- Job: hold the two side plates of a benchtop laboratory instrument parallel, and tie them to its base plate or rear cover.
- Side plates: inner faces 314 mm apart. Each has a clearance hole for an M3 screw on the bar's axis; 7 mm of the screw reaches past the plate.
- Four bars lie on the base plate, its top face 6 mm below the axis. It has clearance holes for M4 screws 100 mm either side of the bar's middle; 6 mm of the screw reaches past the plate.
- Two bars stand higher up. One of them holds the rear cover by M4 screws at the same two places, over spacers that end 6 mm from the axis; 11 mm of the screw enters.
- Load: 100 N along the bar, as a handling allowance.
- Indoors, some solvent vapour.
- 1,800 a year.

All six places ask for the same length, and five of them for the same two cross holes, so one bar serves them all. The seat 6 mm from the axis leads to a 12 mm square section. Square bar lies flat on the base without machining, and needs only sawing, drilling and tapping in a jig. 6061-T6 taps well, and anodising protects it from the vapour.

The bar is 314 mm long. Each end has an M3 thread 8 mm deep on the axis, for the 7 mm of screw. The M4 holes, 100 mm either side of the middle, go right through. They take the 6 mm screws at the base and the 11 mm ones at the cover, and the bar can be fitted either way up. A 4 mm hole leaves 4 mm of metal on each side. The 100 N is under 1 MPa on the full section.

The model, in CadQuery:

```python
"""Cross bar."""

import cadquery as cq

WIDTH = 330
SIDE = 8
INNER = WIDTH - 2 * SIDE
BAR = 12
BAR_HOLES = (-100, 100)
PITCH = {3: 0.5}


def tapped(body, face, d, depth):
    """A blind thread, with the tap drill's room under it."""
    return (
        body.faces(face)
        .workplane(origin=(0, 0, 0))
        .cboreHole(d - PITCH[d], d, depth, depth + 2 * PITCH[d])
    )


bar = cq.Workplane("XY").box(BAR, INNER, BAR)
for end in ("<Y", ">Y"):
    bar = tapped(bar, end, 3, 8)
bar = (
    bar.faces(">Z")
    .workplane(origin=(0, 0, 0))
    .pushPoints([(0, y) for y in BAR_HOLES])
    .hole(4, BAR)
)

result = bar
```
